An outdoor breaker of up to 170 kg stands on a pole bracket on two long supports, one under the front of its tank and one under the rear. Heights count from the bracket, lengths from the support's middle.
- The tank's flat floor lies 75 mm up and is 660 mm long.
- Each support takes four M12 bolts in one row, at ±240 and ±300 mm. The two rows are 432 mm apart.
- The bolts are tightened from outside, with 24 mm washers.
- Triangular gussets brace the support from the inner side, at ±290 mm.
- The line may pull 500 N in any direction on three terminals 659 mm up and three 658 mm ahead of the rear row. Together they can lift the front support with 1,500 × (659 + 658) / 432 = 4.6 kN.
- Rain, -40 to +40 °C. Hands touch the edges.
- Yearly need: 1,600.

An angle does this job in one fold: an upright that meets the floor along its whole length, and a flange for the bolts. It is cut by laser from 4 mm mild steel S235, folded, welded under the tank and coated.

The upright brings the floor to 75 mm. The flange points outward, away from the gussets, so that a spanner reaches the bolts. Their 13.5 mm holes lie 19 mm from the upright. A 24 mm washer then stays 3 mm clear of the 4 mm inner radius.

That distance is also the lever when the line pull lifts the breaker. One bolt holds 4,600 / 4 = 1,150 N, and an end bolt has about 50 mm of flange to itself: 1,150 × 19 / (50 × 4² / 6) = 164 MPa, about 70% of the yield strength.

At 640 mm long, the foot leaves 20 mm beyond the last holes and stays within the floor. Its cut edges are broken by 0.3 mm.

The part in CadQuery (millimetres):

```python
"""Foot. The origin is under the heel; the flange points to +x and takes M12 bolts of the pole bracket."""

import cadquery as cq

EDGE_BREAK = 0.3  # on the foot's cut outline, which a hand meets
WALL = 4
FOOT_L, FOOT_H, FOOT_W, FOOT_HOLE, FOOT_HOLE_OUT = 640, 75, 36, 13.5, 19
FOOT_HOLES_Y = (-300, -240, 240, 300)

# The folded sheet, with its bend
foot = (
    cq.Workplane("XZ")
    .polyline([(-WALL, FOOT_H), (-WALL, 0), (FOOT_W, 0), (FOOT_W, WALL), (0, WALL), (0, FOOT_H)])
    .close()
    .extrude(FOOT_L / 2, both=True)
    .edges(cq.selectors.NearestToPointSelector((-WALL, 0, 0)))
    .fillet(2 * WALL)
    .edges(cq.selectors.NearestToPointSelector((0, 0, WALL)))
    .fillet(WALL)
)

# Chamfers the cut outline on both faces of the sheet
foot = (
    foot.faces("<Y or >Y or >X or >Z")
    .edges()
    .filter(lambda rim: abs(rim.Length() - WALL) > 1e-3)
    .chamfer(EDGE_BREAK)
)

# Bolt holes in the flange
foot = (
    foot.copyWorkplane(cq.Workplane("XY", origin=(0, 0, WALL)))
    .pushPoints([(FOOT_HOLE_OUT, y) for y in FOOT_HOLES_Y])
    .hole(FOOT_HOLE)
)

result = foot
```
